The piston works in an 8 mm anodised aluminium bore at up to 0.7 MPa, over a 10 mm stroke. It carries a bought seal with a 5 mm inside diameter, 1.2 mm wide and 8.4 mm across when free. An M2.5 stud passes through it with a plain, unthreaded 2.5 mm shank and clamps it between a 4 mm neck at the rear and a 4.9 mm hub at the front. Air must not leak along the stud from one chamber to the other; a 2.5 x 0.8 mm O-ring is available for that. A soft bumper 6.8 mm across rests on the rear face. Length is precious, because the whole slide must stay under 60 mm. We need 12,000 a year.

Two seals have to fit in a very short piece. I turn it from C360 brass, 7.9 mm across, which leaves 0.05 mm all round in the bore, and 3.5 mm long.

The outer groove sits in the middle, 1.5 mm wide with a 5 mm floor, and leaves a 1 mm wall on each side. In the 8 mm bore the seal is squeezed by 0.2 mm on its radius.

The O-ring lies in a recess at the front, 3.7 mm across and 1.2 mm deep, which the hub closes. Round the 2.5 mm stud that leaves 0.6 mm for the 0.8 mm cord, a squeeze of a quarter. Recess and groove overlap by 0.2 mm along the axis, with 0.65 mm of brass between them. Outside, groove, bore and recess are cut in one chucking, so both seals run concentric.

The part in build123d (millimetres):

```python
"""Piston."""

from math import radians, tan
from build123d import *

BORE = 8
EDGE = 0.3  # broken edges and lead-ins
FINE_EDGE = 0.2
DRILL_POINT = 140
SHANK_HOLE_D = 2.6
PISTON_D, PISTON_LENGTH, PISTON_GROOVE_D, PISTON_GROOVE_WIDTH = 7.9, 3.5, 5, 1.5
GLAND_D = 3.7
GLAND_DEPTH = 1.2
GLAND_EDGE = 0.1
UP = (Align.CENTER, Align.CENTER, Align.MIN)
Z = Vector(0, 0, 1)


def facing(way, *points):
    """Places on a face whose outward normal is way."""
    return [Plane(point, z_dir=way).location for point in points]


def drilled(d, depth, mouth=FINE_EDGE, point=DRILL_POINT):
    """The room of a hole along -z, with its chamfered mouth and the drill's point."""
    with BuildPart() as hole:
        with BuildSketch(Plane.XZ):
            rim = [(d / 2 + mouth, 0), (d / 2, -mouth)] if mouth else [(d / 2, 0)]
            Polygon((0, -depth - d / 2 / tan(radians(point / 2))), (d / 2, -depth), *rim[::-1], (0, 0), align=None)
        revolve(axis=Axis.Z)
    return hole.part


def ring(outer, inner, width):
    """A plain ring about z, centred on the origin: the room of a groove."""
    with BuildPart() as band:
        Cylinder(outer / 2, width)
        Hole(inner / 2)
    return band.part


def rims(part, *zs):
    """The outer edges of the faces that lie across z at these heights."""
    return [edge for face in part.faces().filter_by(Plane.XY) if any(abs(face.center().Z - z) < 1e-6 for z in zs) for edge in face.outer_wire().edges()]


with BuildPart() as piston:
    Cylinder(PISTON_D / 2, PISTON_LENGTH, align=UP)
    chamfer(rims(piston, 0, PISTON_LENGTH), EDGE)
    with Locations((0, 0, PISTON_LENGTH / 2)):
        add(ring(BORE, PISTON_GROOVE_D, PISTON_GROOVE_WIDTH), mode=Mode.SUBTRACT)
    with Locations((0, 0, PISTON_LENGTH)):
        add(drilled(SHANK_HOLE_D, PISTON_LENGTH), mode=Mode.SUBTRACT)
    # Gland of the O-ring that shuts the way along the stud from one chamber to the other
    with Locations(*facing(-Z, (0, 0, 0))):
        add(drilled(GLAND_D, GLAND_DEPTH, GLAND_EDGE, 180), mode=Mode.SUBTRACT)

result = piston.part
```
